A honey outlet is shut by a flat closure that one hand can open and set to any flow. The outlet ends in an upright flange with a 47 mm bore. Around the bore lies a silicone ring, 63 mm over its outside, standing proud of the face. Two M8 bolts stick out level with the bore's centre, 42 mm to either side: the left one holds a lock nut and is the pivot, the right one a wing nut that is slackened but stays on. The closure must swing up clear of the bore, come to rest in the right place when lowered, and press on the whole ring. Honey pushes with only a few newtons. It is washed daily in hot water. Yearly need: 240.

One flat piece does it all: 3 mm stainless 304, laser cut, tumbled so that no edge cuts the ring or a hand, then polished.

The body is a disc of 40 mm radius with an ear over each bolt. The left ear has an 8.4 mm hole for the pivot. The right one has a slot of the same width, curved about the pivot at 84 mm radius and open at the lower edge. The gate can thus lift off the right bolt with the wing nut still on. On closing, the slot's end lands on that bolt and sets the shut position. The slot stays 6 mm outside the ring, so the ring always bears on whole metal.

The handle is part of the outline, 29 mm wide, and ends 118 mm from the bore's centre. That is 160 mm from the pivot, more than three times the lever of the ring's friction. A 25 mm radius blends it into the ear.

CAD program (CadQuery, mm):

```python
"""Gate."""

from math import asin, cos, radians, sin
import cadquery as cq

GATE_R = 40
EAR_R = 13
EAR_X = 42
GATE_T = 3
GATE_SLOT = 8.4
HANDLE_END, HANDLE_W, HANDLE_DROP, GATE_BLEND = 118, 29, 4.5, 25


def lozenge():
    slope = asin((GATE_R - EAR_R) / EAR_X)
    x0, y0, x1, y1 = GATE_R * sin(slope), GATE_R * cos(slope), EAR_X + EAR_R * sin(slope), EAR_R * cos(slope)
    return (
        cq.Workplane("XY")
        .moveTo(-x0, y0)
        .threePointArc((0, GATE_R), (x0, y0))
        .lineTo(x1, y1)
        .threePointArc((EAR_X + EAR_R, 0), (x1, -y1))
        .lineTo(x0, -y0)
        .threePointArc((0, -GATE_R), (-x0, -y0))
        .lineTo(-x1, -y1)
        .threePointArc((-EAR_X - EAR_R, 0), (-x1, y1))
        .close()
    )


def arc_slot():
    """Curved slot about the pivot hole, running out through the lower edge."""
    start, end = radians(-30), radians(-0.13)  # lies on the stud when shut
    middle = (start + end) / 2
    r = 2 * EAR_X
    inner, outer = r - GATE_SLOT / 2, r + GATE_SLOT / 2
    tip = (r * cos(end) - GATE_SLOT / 2 * sin(end), r * sin(end) + GATE_SLOT / 2 * cos(end))
    return (
        cq.Workplane("XY", origin=(-EAR_X, 0, 0))
        .moveTo(outer * cos(start), outer * sin(start))
        .threePointArc((outer * cos(middle), outer * sin(middle)), (outer * cos(end), outer * sin(end)))
        .threePointArc(tip, (inner * cos(end), inner * sin(end)))
        .threePointArc((inner * cos(middle), inner * sin(middle)), (inner * cos(start), inner * sin(start)))
        .close()
        .extrude(GATE_T)
    )


handle = (
    cq.Workplane("XY")
    .center(HANDLE_END / 2, -HANDLE_DROP)
    .slot2D(HANDLE_END, HANDLE_W)
    .extrude(GATE_T)
)
pivot = cq.Workplane("XY").center(-EAR_X, 0).circle(GATE_SLOT / 2).extrude(GATE_T)

gate = (
    lozenge()
    .extrude(GATE_T)
    .union(handle)
    .edges("|Z")
    .edges(cq.selectors.BoxSelector((EAR_X, 0, -1), (EAR_X + EAR_R, EAR_R, GATE_T + 1)))
    .fillet(GATE_BLEND)
    .cut(pivot)
    .cut(arc_slot())
    .edges("|Z")
    .edges(cq.selectors.BoxSelector((GATE_R / 2, -GATE_R / 2 - 4, -1), (EAR_X + EAR_R, -EAR_R, GATE_T + 1)))
    .fillet(2)
)

result = gate
```
